A valve box on a robot arm must keep out grinding dust, and its lid comes off at each service. Please design the seal between them; 800 a year.

The box is folded from 1.5 mm sheet and measures 338 × 132 mm outside. Its upper rim is just the edge of the sheet. The lid rests on four posts, 10 mm in diameter, centred at (±154, ±52) from the middle, and screws stop it there, 2 mm above the rim. The lid's skirt is 339 × 133 mm inside.

The gap may vary by a few tenths from box to box, because the sheet is bent. The seal should stay with the lid when that is lifted, and the lid is thin enough to bow if pushed hard.

The posts fix the gap at 2 mm, so the seal has to fill it softly and follow a bent rim. Foam 3 mm thick is squeezed by a third. A few tenths more or less still leave it pressed, and it doesn't bow the lid as solid rubber would.

It is one closed frame with no joints at the corners. Outside it measures 338.4 × 132.4 mm and drops into the lid's skirt with 0.3 mm of room on each side.

The window is 322 × 116 mm, so the band is 8.2 mm wide. That leaves plenty of face for its adhesive on the lid. Stuck on centrally, it covers the whole 1.5 mm rim, or 1.2 mm of it where the lid sits 0.5 mm off centre. Any wider inwards and it would soon touch the posts, which stand 1 mm inside the window across the box.

The frame can also be stuck on up to 0.3 mm off centre in the skirt. With the lid's own 0.5 mm that makes 0.8 mm, and the frame still covers at least 0.9 mm of the rim. That is why it is 0.2 mm larger than the box on each side. At 337.4 × 131.4 mm it would cover only 1.2 mm when central and could sit 1.3 mm off, so one side could miss the rim by 0.1 mm and let dust in.

A simple cutting die stamps the frame from self-adhesive sheet.

The model, in build123d:

```python
"""Lid gasket."""

from math import atan2, cos, tan
from build123d import *

def rectangle(u0, u1, v0, v1, radius=0):
    return [(u0, v0, radius), (u1, v0, radius), (u1, v1, radius), (u0, v1, radius)]


BOX_LENGTH = 338
BOX_WIDTH = 132
LID_FOAM = 3
LID_GASKET = [rectangle(inset - BOX_LENGTH / 2, BOX_LENGTH / 2 - inset, inset - BOX_WIDTH / 2, BOX_WIDTH / 2 - inset, corner) for inset, corner in ((-0.2, 1), (8, 3))]  # its outline, which stands 0.2 outside the box so that it can't miss the rim, and its window


def outline(corners, inset=0):
    """A face inside corners (u, v, radius) that run anticlockwise, its sides moved in by inset."""
    points, bends = [Vector(c[0], c[1]) for c in corners], []
    for k, point in enumerate(points):
        come, go = (point - points[k - 1]).normalized(), (points[(k + 1) % len(points)] - point).normalized()
        turn = atan2(come.cross(go).Z, come.dot(go))
        inward = (Vector(-come.Y, come.X) + Vector(-go.Y, go.X)).normalized()
        point, side = point + inward * (inset / cos(turn / 2)), 1 if turn > 0 else -1
        radius = max(corners[k][2] - side * inset, 0.5) if len(corners[k]) > 2 and corners[k][2] else 0
        leg = radius * tan(abs(turn) / 2)
        bends.append((point - come * leg, point + inward * (side * radius * (1 / cos(turn / 2) - 1)), point + go * leg))
    edges = []
    for bend, after in zip(bends, bends[1:] + bends[:1]):
        if (bend[2] - bend[0]).length > 1e-6:
            edges.append(Edge.make_three_point_arc(*bend))
        if (after[0] - bend[2]).length > 1e-6:
            edges.append(Edge.make_line(bend[2], after[0]))
    return Face(Wire(edges))


with BuildPart() as gasket:
    with BuildSketch():
        add(outline(LID_GASKET[0]))
        add(outline(LID_GASKET[1]), mode=Mode.SUBTRACT)
    extrude(amount=LID_FOAM)

result = gasket.part
```
